- Keeps a motor's leads away from a running belt inside a robot's head.
- Mounting face: the rear of an upright channel. Datum: its centreline y = 0 and its foot z = 0. The channel's leg, y = 37 to 45, has M3 threads at (41, 18) and (41, 54).
- The belt runs below, its top edge at z = −3. Its two runs cross the plane of the mounting face at y = 22 to 26 and y = −26 to −22, with the encoder plug between them.
- Power plug: centred at (−6, 37), about 11 mm wide, and pulled off to the rear.
- Encoder plug: at (6, −17), its lead leaving upward, 4 mm thick. It must be held within 30 mm of the plug, so that the free end cannot reach the belt.
- Both leads come down as one 4.6 mm bundle near y = 24 and part at about z = 58.
- Leads are held by cable ties up to 4 mm wide.
- The head accelerates hard all day. 1,000 a year.

Two holding points are needed on the open side of the channel, and only one leg has threads to carry them. A flat L-shaped plate reaches both. It is laser-cut from 2 mm 5052 aluminium and tumbled, so that no edge cuts a lead or a tie.

The upper part stays at y = 15 or more, which leaves the power plug free to be pulled. Below z = 19 a foot reaches across to y = 1, under that plug and over the encoder's.

Each tie goes through a pair of 2 × 5 mm slots and round the 4 mm bar between them, so it cannot shift along the plate. One pair is at the fork, (24, 58). The other, at (8.5, 11), is 28 mm above the encoder plug. That meets the 30 mm, but if the plug came off, its end could still reach the belt, whose nearer run is only 19 mm from the tie. The plug must therefore stay in, and the designer who chooses the motor and its leads is asked for an encoder plug and socket that latch. The tie takes the pull of the lead above it, so the latch has only the plug and those 28 mm of lead to hold, a few grams. The plate's lower edge is 20 mm above the plug's centre, which leaves room to reach the latch. The plate ends at z = 3, clear of the belt by 6 mm. Two 3.4 mm holes on the leg's centreline take the screws.

The model, in CadQuery:

```python
"""Tie plate. Holds the motor's leads at their fork, and the encoder's again just above the belt.

Drawn flat: x and y here are the brief's y and z, and the face at z = 0 lies on the channel.
The encoder's plug has to latch in its socket: on the lead below the lower tie, a loose one would reach the belt.
"""

import cadquery as cq

CLEAR = {2.5: 2.9, 3: 3.4, 4: 4.5, 5: 5.5, 6: 6.6, 8: 9}
TIE_PLATE = dict(t=2, y=(1, 15, 46), z=(3, 19, 66), screws=[(41, 18), (41, 54)], ties=[(8.5, 11), (24, 58)], slot=(2, 5), bar=4)  # on the rear of the channel

p = TIE_PLATE
(y0, y1, y2), (z0, z1, z2) = p["y"], p["z"]
pitch = p["bar"] + p["slot"][0]

slots = (
    cq.Workplane("XY")
    .pushPoints([(y + side * pitch / 2, z) for y, z in p["ties"] for side in (-1, 1)])
    .rect(*p["slot"])
    .extrude(p["t"])
    .edges("|Z")
    .fillet(0.6)
)

plate = (
    cq.Workplane("XY")
    .polyline([(y0, z0), (y2, z0), (y2, z2), (y1, z2), (y1, z1), (y0, z1)])
    .close()
    .extrude(p["t"])
    .edges("|Z")
    .fillet(2)
    .faces(">Z")
    .workplane(origin=(0, 0, 0))
    .pushPoints(p["screws"])
    .hole(CLEAR[3])
    .cut(slots)
)

result = plate
```
